A laboratory bench shaker stands on four of these feet. Heights are above the bench.

- Housing: its flat underside rests on the foot at 17 mm, with a 13.5 mm hole on the foot's axis.
- Clamp: a metal sleeve, 12 mm outside, comes down through that hole and ends at 10 mm. Below it sit a washer, 18 x 1.6 mm, and a screw head 12 mm across and 4.6 mm high. None of these may touch the bench.
- Weight: the unit is 11.5 kg empty and 12 kg loaded, shared by four feet.
- Grip: a 15 N sideways push must not slide the empty unit on a wet bench.
- Vibration: the drive shakes the unit sideways at up to 1000 rpm. Its natural sway on the feet must lie well above that.
- Surroundings: 5 to 40 °C, water, wiping with 70% ethanol.
- Quantity: 12,000 a year.

The foot has to grip a wet bench and still be stiff sideways. I mould it in NBR of 70 Shore A. Holding 15 N under 113 N of weight takes a friction of 0.13; I count on 0.2 for wet rubber.

Sway would meet 1000 rpm at 12 kg x (105/s)² / 4 = 33 N/mm per foot. The foot therefore stands on two rings, 6.5 and 6 mm wide, with a 3 mm groove between them. I estimate 130 N/mm, still to be tested. The groove also keeps the walls near one thickness for moulding.

The web over the washer is 8 mm thick. The sleeve stops the washer 7 mm below the housing, so the rubber is squeezed by 1 mm and the screw cannot crush it further. The 11.7 mm bore grips the 12 mm sleeve. A pocket 20 mm wide, opening to 21 mm, takes the washer and leaves the screw head 3.8 mm above the bench.

CAD program (CadQuery, mm):

```python
"""Foot."""

import cadquery as cq

FLOOR_Z = 17
FOOT_D = 52
FOOT_SEAT = 9
FOOT_BORE = 11.7

r = FOOT_D / 2
section = (
    cq.Sketch()
    .arc((r, 0), (r - 0.8, 8), (r - 4, FLOOR_Z - 2))
    .segment((17, FLOOR_Z - 2))
    .segment((16, FLOOR_Z))
    .segment((FOOT_BORE / 2, FLOOR_Z))
    .segment((FOOT_BORE / 2, FOOT_SEAT))
    .segment((10, FOOT_SEAT))
    .segment((10.5, 0))
    .close()
    .assemble()
    .vertices(cq.selectors.NearestToPointSelector((r - 4, FLOOR_Z - 2, 0)))
    .fillet(2.5)
    .reset()
    .push([(r - 7.5, 0)])  # it stands on two rings, stiff enough to keep the unit's sway well above top speed
    .slot(2 * FOOT_SEAT - 3, 3, 90, mode="s")
    .reset()
)
foot = cq.Workplane("XZ").placeSketch(section).revolve(360, (0, 0, 0), (0, 1, 0))

result = foot
```
